A handwheel screw moves the sliding arm of a therapy machine, and this part holds the screw in the rear end of the outer tube. That tube is 70 x 80 mm with a 3 mm wall, and the screw runs on its centre line. Its journal is 12 mm and turns in two flanged bushes, 14 mm outside, which go in from either face with 6 mm of sleeve each. Collar and handwheel stand 17.2 mm apart and push on the bushes' flanges, each 1 mm thick, with up to 400 N along the axis, either way. In each side wall the tube has two clearance holes for M5 x 10 screws, 22 mm above and below the centre line and 7.5 mm from its end. Tube sizes vary from lot to lot, yet the screw must stay centred. Yearly quantity: 800.

The part is a thick plug with one bore, so it can be cut flat. I laser-cut it from 15 mm aluminium plate, which leaves depth for both bushes and is light to drill and tap. With the two flanges it fills 17 of the 17.2 mm between collar and handwheel. Rolled plate can be off by more than the 0.2 mm left, so the plate is bought milled to within 0.1 mm.

It is 63.8 mm wide in a tube of 64 mm inside, and that width is milled to suit each lot, so the side walls centre the screw. The laser can't hold it: in 15 mm plate its edge can lean and stray by some 0.2 mm, which is all the play there is. It leaves 1 mm on each side for the milling cutter. In height it is 71.4 mm in 74 mm. It doesn't touch there, because the four screws already set its height and a second fit would fight them.

The bore is reamed to 14 mm in one pass, so both bushes share an axis. Both its mouths have a 0.5 mm chamfer, since a bush goes in from either face. A sharp edge would scrape the bush and could keep the flange off the face. Two blind M5 threads in each side, 9 mm deep and in the middle of the thickness, take the screws. The 400 N spreads over four of them, 100 N each across the screw. The block is tumbled and powder-coated, with bore, threads, both sides and the seats of the bushes' flanges masked. A coat is 0.06 to 0.1 mm thick, so two of them would take 0.12 to 0.2 mm of the 0.2 mm of play in the tube, and as much between collar and handwheel.

The part in build123d (millimetres):

```python
"""End block. Its screws locate it in height; its width is cut to suit each lot of tube.

It lies flat here: z runs along the tube from its rear end inward, x across the tube and y up, from the screw's centre line.
"""

from build123d import *

RIGHT = (1, 0, 0)
BACK = (0, 1, 0)
FRONT = (0, -1, 0)
UP = (0, 0, 1)
DOWN = (0, 0, -1)
SIDES = (-1, 1)
PITCH = {3: 0.5, 4: 0.7, 5: 0.8, 6: 1, 8: 1.25, 10: 1.5, 12: 1.75}  # ISO 261, coarse
LEAD_IN = 0.5  # chamfer of shaft ends, bores and seats


def drilled(d, at, along, depth, blind=False, mouth=0):
    """A drilled hole, through `depth` of metal unless it is blind; mouth is the diameter of its countersink."""
    return dict(d=d, at=at, along=along, depth=depth, blind=blind, mouth=mouth)


def reamed(d, at, along, depth, blind=False):
    return dict(drilled(d, at, along, depth, blind, d + 2 * LEAD_IN), ream=True)


def tapped(d, at, along, depth, blind=False, pitch=None):
    return dict(drilled(d, at, along, depth, blind, d + 0.6), pitch=pitch or PITCH[d])


BOOM_W = 70
BOOM_H = 80
BOOM_WALL = 3
BOOM_X = (-200, 155)
END_T = 15
END_SCREWS = [(w, (BOOM_X[0] + END_T / 2, 0, s * 22)) for w in (FRONT, BACK) for s in SIDES]
SCREW_BUSH = (12, 14, 7, 20, 1)
END_BLOCK_HOLES = [reamed(SCREW_BUSH[1], (0, 0, END_T), DOWN, END_T),
                   drilled(SCREW_BUSH[0], (0, 0, 0), UP, END_T, mouth=SCREW_BUSH[1] + 2 * LEAD_IN),  # narrower than the bore, it only chamfers the rear mouth
                   *[tapped(5, (w[1] * (BOOM_W / 2 - BOOM_WALL - 0.1), z, END_T / 2), (-w[1], 0, 0), 9, True) for w, (_, _, z) in END_SCREWS]]


def at(x, y, z, way=UP, x_way=None):
    """A place whose z axis points along `way`."""
    return Plane((x, y, z), x_dir=x_way or (RIGHT if abs(way[0]) < 0.9 else BACK), z_dir=way).location


def spun(points):
    """The solid that a closed outline of (radius, z) sweeps about z."""
    return Solid.revolve(Face(Wire.make_polygon([(r, 0, z) for r, z in points])), 360, Axis.Z)


def drill(holes):
    """Cuts a table of holes into the piece that is being built."""
    for h in holes:
        r, depth, mouth = h["d"] / 2, h["depth"], max(h["mouth"], h["d"]) / 2
        wide, floor = h.get("seat", (h["d"], 0))
        points = [(0, -1), (mouth, -1)] + ([(mouth, 0), (wide / 2, mouth - wide / 2)] if mouth > r else []) + ([(wide / 2, floor), (r, floor)] if floor else [])
        if h["blind"] and "pitch" in h:  # the tap drill goes three pitches further
            core = r - h["pitch"] / 2
            points += [(r, depth), (core, depth), (core, depth + 3 * h["pitch"]), (0, depth + 3 * h["pitch"] + 0.6 * core)]
        elif h["blind"] and "ream" in h:  # the drill goes 0.5 further than the reamer
            points += [(r, depth), (r - 0.1, depth), (r - 0.1, depth + 0.5), (0, depth + 0.5 + 0.6 * (r - 0.1))]
        elif h["blind"]:
            points += [(r, depth), (0, depth + 0.6 * r)]
        else:
            points += [(r, depth + 1), (0, depth + 1)]
        add(at(*h["at"], h["along"]) * spun(points), mode=Mode.SUBTRACT)


with BuildPart() as block:
    with BuildSketch():
        RectangleRounded(BOOM_W - 2 * BOOM_WALL - 0.2, BOOM_H - 2 * BOOM_WALL - 2.6, 3)
    extrude(amount=END_T)
    drill(END_BLOCK_HOLES)

result = block.part
```
